This block is the backbone of a machine that rides along a steel plate's edge on four driven wheels. Datum: x from mid-width, y back from the block's front face, z up from the plate.

- Wheel shafts: x ±38 and ±147, z 28, each in two bearings 35 × 11 that start at y 0 and 27. Each wheel pushes up with 1,250 N at y −24.
- Two arms, 22 wide: x ±124, z 69 to 108, ends at y 3. Each is pulled down with 1,920 N at y −22.
- Behind, (x, z): idler studs, 15 across, at (±80, 44) and (0, 93.5); M6 standoffs at (±104, 28) and (−44, 72); sprockets from y 40.
- Housing: roof at z 108, floor at z 8; side walls x ±170 to ±179, behind y 13 above z 56 and behind y 28.5 below z 20.
- Wheel cover: held on both sides at y 6, z 26 and 58.
- Two sensors underneath: x ±15, y 25.
- Chute cover: held on the front face at x ±104, z 104.5.
- Earth wire: screwed to bare metal behind, at (−150, 80).
- 300 a year, among chips.

The two bearings of each shaft have to line up, so one 35 mm bore runs straight through the 38 mm block, bored from the front in one set-up. Circlip grooves at the bearings' inner faces stop them.

The wheel's load lies 29.5 mm ahead of the front bearing's centre, and the centres are 27 mm apart. The front seat carries 1,250 × 56.5 / 27 = 2,620 N, or 7 MPa on 35 × 11 mm. Aluminium 6061-T6 is ample; it is milled and anodised, but for the earth wire's bare spot.

Each arm stands in a seat 3 mm deep and 22.04 mm wide, which sets it square but leaves only 0.02 mm a side, so some arms will need fitting. Two M8 screws hold it from behind. Their counterbores are 16 mm deep, so that 40 mm screws reach 21 mm into the arms.

The idler studs get seats 4 mm deep, so that the chain's side pull doesn't rest on their M6 screws. The back corners are stepped for the side walls, with 3.5 mm radii for the cutter. The walls' M4 screws are 16 mm long and reach 7 mm in, so they get 7.5 mm of thread, in core holes 8.9 mm deep. The lower holes end 1.2 mm from the outer rear bearing seats; with 9 mm of thread they would be 10.4 mm deep and leave only 0.14 mm, and the drill might break into the seats.

The part in FreeCAD (millimetres):

```python
"""Main body. Here y runs from the plate's edge, and the block's front face lies at y 117."""

import FreeCAD as App
import Part
from FreeCAD import Vector

SIDES = (1, -1)  # right, left
PITCH = {3: 0.5, 4: 0.7, 5: 0.8, 6: 1, 8: 1.25, 10: 1.5, 12: 1.75, 14: 2}
BODY_X, CORE_X, BODY_FRONT, RIB_BACK, STEP_BACK, BODY_BACK, BODY_FOOT, BODY_TOP = 179, 170, 117, 129, 145, 155, 8, 108
WHEEL_XS = (147, 38, -38, -147)
WHEEL_D = 56
UPPER_Z = WHEEL_D / 2
FRONT_SEAT_END = 128
UPPER_SEAT = 144
BEARING_SEAT = 35
CLIP_GROOVE = 37
IDLERS = [(80, 44), (-80, 44), (0, 93.5)]
STANDOFFS = [(104, 28), (-104, 28), (-44, 72)]
IDLER_SEAT = 4
COVER_TOP = 68
ARM_IN = 113
ARM_T = 22
ARM_X = ARM_IN + ARM_T / 2
ARM_SEAT = 3

ARM_BOLTS = [(s * ARM_X, z) for s in SIDES for z in (79, 98)]  # (x, z)
COVER_SCREWS = [(123, 58), (123, 26)]  # (y, z)
CHUTE_SCREWS = [(s * 104, 104.5) for s in SIDES]  # (x, z)
FRAME_SCREWS = [(134, 102), (150, 14)]  # (y, z)
ROOF_SCREWS = [(x, 123) for x in (-149, -44, 44, 149)]  # (x, y)
FLOOR_SCREWS = [(x, 146) for x in (-120, 120)]  # (x, y)
SENSORS = [(s * 15, 142) for s in SIDES]  # (x, y)
EARTH = (-150, 80)  # bare spot on the back, (x, z)

FORWARD, BACKWARD = Vector(0, -1, 0), Vector(0, 1, 0)
UP, DOWN = Vector(0, 0, 1), Vector(0, 0, -1)


def at_y(y, points):
    """Places at height y, from points (x, z)."""
    return [Vector(x, y, z) for x, z in points]


def at_z(z, points):
    """Places at height z, from points (x, y)."""
    return [Vector(x, y, z) for x, y in points]


def round_block(x, width, y0, y1, z0, z1):
    """Block centred on x, with its edges along y rounded."""
    block = Part.makeBox(width, y1 - y0, z1 - z0, Vector(x - width / 2, y0, z0))
    edges = [e for e in block.Edges if abs(e.tangentAt(e.FirstParameter).y) > 0.99]
    return block.makeFillet(3.5, edges)


def drill(places, direction, d, depth):
    """Cylinders to cut, from the places along the direction."""
    return [Part.makeCylinder(d / 2, depth, p, direction) for p in places]


def tap(places, direction, d, depth):
    """Blind threads; the core hole goes two pitches further."""
    core = drill(places, direction, round(d - PITCH[d] + 0.01, 1), depth + 2 * PITCH[d])
    return core + drill(places, direction, d, depth)


body = Part.makeBox(
    2 * BODY_X, BODY_BACK - BODY_FRONT, BODY_TOP - BODY_FOOT, Vector(-BODY_X, BODY_FRONT, BODY_FOOT)
)

# steps for the side frames, with round corners
for z0, z1, floor in ((52, BODY_TOP + 9, RIB_BACK), (0, 24, STEP_BACK)):
    steps = [round_block(s * BODY_X, 2 * (BODY_X - CORE_X), floor, BODY_BACK, z0, z1) for s in SIDES]
    body = body.cut(steps)

arm_seat_h = BODY_TOP - COVER_TOP + 3
arm_seats = [
    round_block(
        s * ARM_X, ARM_T + 0.04, BODY_FRONT, BODY_FRONT + ARM_SEAT, BODY_TOP - arm_seat_h, BODY_TOP + arm_seat_h
    )
    for s in SIDES
]
body = body.cut(arm_seats)

# four stepped bores, from rows (diameter, from y, to y)
for d, y0, y1 in (
    (BEARING_SEAT, BODY_FRONT, BODY_BACK),
    (CLIP_GROOVE, FRONT_SEAT_END, FRONT_SEAT_END + 1.6),
    (CLIP_GROOVE, UPPER_SEAT - 1.6, UPPER_SEAT),
):
    body = body.cut(drill(at_y(y0, [(x, UPPER_Z) for x in WHEEL_XS]), BACKWARD, d, y1 - y0))

# back
arm_bolts = at_y(BODY_BACK, ARM_BOLTS)
body = body.cut(drill(arm_bolts, FORWARD, 8.4, BODY_BACK - BODY_FRONT))
body = body.cut(drill(arm_bolts, FORWARD, 14.5, 16))
body = body.cut(drill(at_y(BODY_BACK, IDLERS), FORWARD, 15, IDLER_SEAT))
body = body.cut(tap(at_y(BODY_BACK - IDLER_SEAT, IDLERS), FORWARD, 6, 15))
body = body.cut(tap(at_y(BODY_BACK, STANDOFFS), FORWARD, 6, 15))
body = body.cut(tap(at_y(BODY_BACK, [EARTH]), FORWARD, 4, 10))

# front, top and foot
body = body.cut(tap(at_y(BODY_FRONT, CHUTE_SCREWS), BACKWARD, 4, 10))
body = body.cut(tap(at_z(BODY_TOP, ROOF_SCREWS), DOWN, 4, 10))
body = body.cut(tap(at_z(BODY_FOOT, FLOOR_SCREWS), UP, 4, 10))
body = body.cut(tap(at_z(BODY_FOOT, SENSORS), UP, 3, 8))

# right and left ends; the lower side-wall holes stop 1.2 mm short of the outer rear bearing seats
for x, screws, depth in ((BODY_X, COVER_SCREWS, 8), (CORE_X, FRAME_SCREWS, 7.5)):
    for s in SIDES:
        body = body.cut(tap([Vector(s * x, y, z) for y, z in screws], Vector(-s, 0, 0), 4, depth))

result = body.removeSplitter()
Part.show(result)
```
